We need the free-running wheel that turns a rubber track at its front end. It rolls on the track's steel core bars, whose inner faces form a circle of 200 mm round the axle. Guide horns stand on both sides of its path, 26 apart at their roots.

The axle is 25 mm and fixed between two arms 87 apart. Two sealed 6205 bearings (25 × 52 × 15) run on it with a 19 mm spacer between them, centred on the track, and the wheel carries their outer rings. A 52 mm circlip is available.

Over a kerb it takes 3.3 kN upward, and the track can pull with 4.6 kN. It turns at up to 47 rpm, in mud. 400 a year.

Steel bars roll on the rim, so I choose cast iron over a softer light alloy. At 400 a year a sand casting gives the dished shape, and the rim, hub and bearing seats are turned.

The rim is 200 across and 22 wide, 2 mm clear of the horns on each side. A 6 mm web joins it to the hub, with 2 degrees of draft and 3 mm fillets so that the pattern draws.

The hub is 68 across, 8 mm of wall round the bearings, and 60 long. Both bearings go in from one side, against a lip, and the circlip closes that side behind them. Their seat is 0.02 mm under size because the outer rings turn under a fixed load. Kerb and pull together make 5.7 kN, or 2.8 a bearing, against a static rating of about 7.8.

The model, in build123d:

```python
"""Idler. Runs between the horns, on the core bars. Two sealed 6205 bearings lie between the lip and a circlip."""

import math
from build123d import *

SIDES = (-1, 1)
LEAD_IN = 0.5
BAR_R = 100
B6205 = (25, 33.6, 52, 15)
CLIP52 = (55, 2.15, 2)
PRESS = 0.02
IDLER_SEAT_D = B6205[2] - PRESS
CAST_FILLET, CAST_DRAFT = 3, 2
IDLER_RIM, IDLER_W, IDLER_WEB, IDLER_HUB_D, IDLER_HUB_V, IDLER_LIP_D = 8, 22, 6, 68, 30, 45
IDLER_SPACER_L = 19
IDLER_SEAT_V = IDLER_SPACER_L / 2 + B6205[3]


def outline(points, radii=None, plane=Plane.XY):
    """A closed sketch through points; radii rounds the corners that it names by index."""
    with BuildSketch(plane) as sketch:
        Polygon(*points, align=None)
        for k, radius in (radii or {}).items():
            fillet(sketch.vertices().sort_by_distance((*points[k], 0))[0], radius)
    return sketch.sketch


def half_section(points, radii=None):
    """The (radius, z) section of a round piece."""
    return outline(points, radii, Plane.XZ)


def dish(hub_r, rim_r, web, way):
    """Section of the cast hollow between hub and rim, on one side of a web."""
    reach = 40
    lean = reach * math.tan(math.radians(CAST_DRAFT))
    return half_section([(hub_r, way * web / 2), (rim_r, way * web / 2), (rim_r + lean, way * reach), (hub_r - lean, way * reach)],
                        {0: CAST_FILLET, 1: CAST_FILLET})


HUB_STOCK = 2.5  # a cast hub's root stands this far outside its turned nose

hub, seat, groove, w, c = IDLER_HUB_D / 2, IDLER_SEAT_D / 2, CLIP52[0] / 2, IDLER_W / 2, LEAD_IN
v, clip = IDLER_HUB_V, IDLER_SEAT_V
with BuildPart() as part:
    revolve(half_section([(0, -w), (BAR_R - 2, -w), (BAR_R, 2 - w), (BAR_R, w - 2), (BAR_R - 2, w), (0, w)]), Axis.Z)
    for way in SIDES:
        revolve(dish(hub + HUB_STOCK, BAR_R - IDLER_RIM, IDLER_WEB, way), Axis.Z, mode=Mode.SUBTRACT)
    revolve(half_section([(0, -v), (hub - 1, -v), (hub, 1 - v), (hub, v - 1), (hub - 1, v), (0, v)]), Axis.Z)
    bore = [(0, -v), (IDLER_LIP_D / 2, -v), (IDLER_LIP_D / 2, -clip), (seat, -clip), (seat, clip), (groove, clip),
            (groove, clip + CLIP52[1]), (seat, clip + CLIP52[1]), (seat, v - c), (seat + c, v), (0, v)]
    revolve(half_section(bore), Axis.Z, mode=Mode.SUBTRACT)

result = part.part
```
